An induction motor's rotor needs its short-circuited conductors. The motor gives 8.1 N m, with 24 N m at peak, in a field that turns at 1,800 rpm. Price matters, but the pump that it drives needs 1,750 rpm at rated load.

All lengths are from the middle of the laminated core.

- The core ends at ±42.5 mm. It has 28 closed slots of 64 mm² each, between radius 31.7 and 48.2, which wind on by 10° from end to end.
- Its outside is ground to 97.3 mm afterwards, and the tool should touch steel only.
- The shaft beside the core is up to 36 mm across.
- The stator's coil heads surround the ends from radius 50, out to ±72.5. They get hot, and the motor is closed, so the air inside should be kept moving.
- The finished rotor is balanced, and needs places to remove metal.
- 3,000 a year.

Slots that are closed and skewed can't take ready-made bars, so the conductors are die cast straight into the core. Bars and both end rings then form one piece without joints.

The metal is 99.7% pure aluminium, the usual one for cast rotors. A380 is a common die-casting alloy and cheap to buy, but it conducts less than half as well, which raises slip and heat. With it I would expect roughly 1,700 rpm at rated load, 50 rpm short of the 1,750 rpm needed. At a given torque, slip goes with the cage's resistance: in pure aluminium those 100 rpm of slip fall to less than 50, which brings the motor just above 1,750 rpm. The margin is small, so the speed at rated load has to be tested.

Each end ring is 8 mm long, from radius 21 to 48.2, about 215 mm² in section. It carries the summed current of several bars, so it needs more than one bar's 64 mm². It clears the shaft by 3 mm and the coil heads by 1.8 mm, and stays 0.45 mm below the core's ground outside.

Seven blades on each ring, 18 mm long and 10 mm high, stir the air toward the coil heads. The spaces between them are free for balancing holes.

CAD program (FreeCAD, mm):

```python
"""Rotor cage. Cast in the rotor core, in 99.7% pure aluminium."""

import math
import FreeCAD as App
import Part
from FreeCAD import Vector

STACK_L = 85
STATOR_BORE = 98
SLOTS = 36
BARS, BAR_R, BAR_W = 28, (33, 45.2), (2.6, 5.3)
END_RING_L, END_RING_R, CAGE_BLADES, CAGE_BLADE = 8, (21, STATOR_BORE / 2 - 0.8), 7, (18, 4, 11)
SKEW = 360 / SLOTS    # the bars wind on by one stator slot, against cogging and whine


def across(x):
    """The plane square to the shaft at x; its own x points up."""
    return App.Placement(Vector(x, 0, 0), App.Rotation(Vector(1, 0, 1), 180))


def turn(angle):
    """A turn about the local z axis."""
    return App.Placement(Vector(0, 0, 0), App.Rotation(Vector(0, 0, 1), angle))


def pad(length, width, height, draft, corner):
    """A rib or boss that stands on z = 0 and narrows by the draft, with rounded corners."""
    inset = height * math.tan(math.radians(draft))
    x, y = length / 2, width / 2
    block = Part.makeWedge(-x, 0, -y, -y + inset, -x + inset,
                           x, height, y, y - inset, x - inset)
    block.rotate(Vector(0, 0, 0), Vector(1, 0, 0), 90)
    return block.makeFillet(corner, [e for e in block.Edges if e.BoundBox.ZLength > height / 2])


def drop(r0, w0, r1, w1):
    """A slot along +x from radius r0 to r1, w0 and w1 wide, with round ends."""
    # the outer arc runs on tangentially from the flanks
    shift = w1 / 2 * (w1 - w0) / 2 / (r1 - r0)
    tip = r1 + shift + math.hypot(shift, w1 / 2)
    a, b = Vector(r0, -w0 / 2, 0), Vector(r1, -w1 / 2, 0)
    c, d = Vector(r1, w1 / 2, 0), Vector(r0, w0 / 2, 0)
    return Part.Wire([
        Part.LineSegment(a, b).toShape(),
        Part.Arc(b, Vector(tip, 0, 0), c).toShape(),
        Part.LineSegment(c, d).toShape(),
        Part.Arc(d, Vector(r0 - w0 / 2, 0, 0), a).toShape(),
    ])


def rotor_bars():
    spine = Part.Wire([Part.makeLine(Vector(0, 0, 0), Vector(0, 0, STACK_L))])
    helix = Part.makeHelix(360 / SKEW * STACK_L, STACK_L, 1)
    sweep = Part.BRepOffsetAPI.MakePipeShell(spine)
    sweep.setAuxiliarySpine(helix, True, 0)
    sweep.add(drop(BAR_R[0], BAR_W[0], BAR_R[1], BAR_W[1]))
    sweep.build()
    sweep.makeSolid()
    bar = sweep.shape()
    return [bar.transformed((across(-STACK_L / 2) * turn(-SKEW / 2 + i * 360 / BARS)).toMatrix())
            for i in range(BARS)]


def end_rings():
    """They short the bars, carry blades that stir the air, and are drilled between these to balance the rotor."""
    face, (inner, outer) = STACK_L / 2, END_RING_R
    back = face + END_RING_L
    start, axis = Vector(face, 0, 0), Vector(1, 0, 0)
    ring = Part.makeCone(outer, outer - 0.25, END_RING_L, start, axis)
    ring = ring.cut(Part.makeCone(inner, inner + 0.45, END_RING_L, start, axis))
    ring = ring.makeFillet(1, [e for e in ring.Edges if e.CenterOfMass.x > back - 0.01])

    blade = pad(*CAGE_BLADE, 2.5, 0.8)
    blade.translate(Vector((inner + outer) / 2, 0, 0))
    blades = [blade.transformed((across(back - 1) * turn((180 + i * 360) / CAGE_BLADES)).toMatrix())
              for i in range(CAGE_BLADES)]
    ring = ring.multiFuse(blades).removeSplitter()

    # a fillet round the root of each blade
    roots = [e for e in ring.Edges
             if abs(e.CenterOfMass.x - back) < 0.01
             and math.hypot(e.CenterOfMass.y, e.CenterOfMass.z) > inner]
    ring = ring.makeFillet(1, roots)
    return [ring, ring.mirror(Vector(0, 0, 0), Vector(1, 0, 0))]


rings = end_rings()
cage = rings[0].multiFuse([*rotor_bars(), rings[1]]).removeSplitter()

result = cage
Part.show(result)
```
